- A window robot's front corner rolls along the window frame on this piece.
- It turns freely about a fixed upright sleeve. Datum: glass at z = 0, on the sleeve's axis.
- Sleeve: 15.0 mm across at z = 6.6, growing evenly to 15.45 mm at z = 19.3, where a flat plate ends the room.
- Below, a fixed ring of 17.6 mm, from z = 2.5 to 6.6, keeps the piece from dropping off.
- The bumper round it has a recess that narrows from 31.2 mm at z = 6.5 to 29.4 mm at z = 19.5. The hood above has a radius of 14.3 mm, and a frame beside the robot must touch this piece first.
- Side load from the frame: 35 N.
- Water, detergent and grit, no lubrication.
- 60,000 a year.

The roller runs dry and wet on a plastic sleeve, so it is acetal, injection moulded. The load is small: 35 N on a bore 15 mm wide and 12 mm long is 0.2 N/mm².

The band that meets the frame is 29.6 mm across, from z = 2.5 to 10, so it stands 0.5 mm beyond the hood while the roller is centred. Above it the roller steps in to 27.8 mm, because the recess narrows toward its top.

The play in the bore lets the frame push the roller in by 0.23 mm. With a band of 29 mm the hood would then stand 0.03 mm beyond it and rub on the frame. Pushed in, the band of 29.6 mm still stands 0.27 mm beyond the hood, and clears the recess, 30.7 mm wide at z = 10, by 0.3 mm.

The upper bore tapers with the sleeve and keeps about 0.5 mm of play on the diameter. A wider bore of 19 mm below takes the fixed ring. The shoulder between them, at z = 6.9, is caught by that ring. The top ends at z = 19, so it has 0.3 mm of play at either end.

A solid ring would be up to 7.0 mm thick and would sink as it cools. Grooves from both ends leave walls of 1.6 to 2.9 mm, joined by a web of 1.8 mm.

The model, in CadQuery:

```python
"""Front roller."""

import math
import cadquery as cq

DRAFT = 1.0
RIB_DRAFT = 0.6
FRONT_ROLLER_D = 29.6  # pushed in by the bore's play, the band still keeps the hood off the frame
ROLLER_LOW = 2.5
ROLLER_TOP = 19
ROLLER_BAND = 0.9
SLEEVE_D = 15
NOSE_D = 17.6
NOSE_TOP = 6.6


def peg(d, z0, z1, draft=DRAFT):
    """A round post, d across at z0, narrowing by its draft toward z1."""
    height = abs(z1 - z0)
    end_radius = d / 2 - height * math.tan(math.radians(draft))
    return cq.Workplane(
        obj=cq.Solid.makeCone(d / 2, end_radius, height, cq.Vector(0, 0, z0), cq.Vector(0, 0, z1 - z0))
    )


def ring(outer_d, inner_d, z0, z1, draft=DRAFT):
    """A round ring at z0, both walls narrowing it by their draft toward z1."""
    return peg(outer_d, z0, z1, draft).cut(peg(inner_d, z0, z1, -draft))


ROLLER_WEB, ROLLER_BAND_TOP = NOSE_TOP + 0.3, 10

roller = (
    peg(FRONT_ROLLER_D - 2 * ROLLER_BAND, ROLLER_BAND_TOP, ROLLER_TOP, RIB_DRAFT)
    .union(peg(FRONT_ROLLER_D, ROLLER_BAND_TOP, ROLLER_LOW, RIB_DRAFT))
    .faces("<Z")
    .edges()
    .fillet(0.6)
    .cut(peg(SLEEVE_D + 0.9, ROLLER_TOP, ROLLER_WEB))
    .cut(peg(NOSE_D + 1.4, ROLLER_LOW, ROLLER_WEB))
    .cut(ring(FRONT_ROLLER_D - 3.4, NOSE_D + 4.6, ROLLER_LOW, ROLLER_WEB))
    .cut(ring(FRONT_ROLLER_D - 5.4, SLEEVE_D + 4.4, ROLLER_TOP, ROLLER_WEB + 1.8))
)

result = roller
```
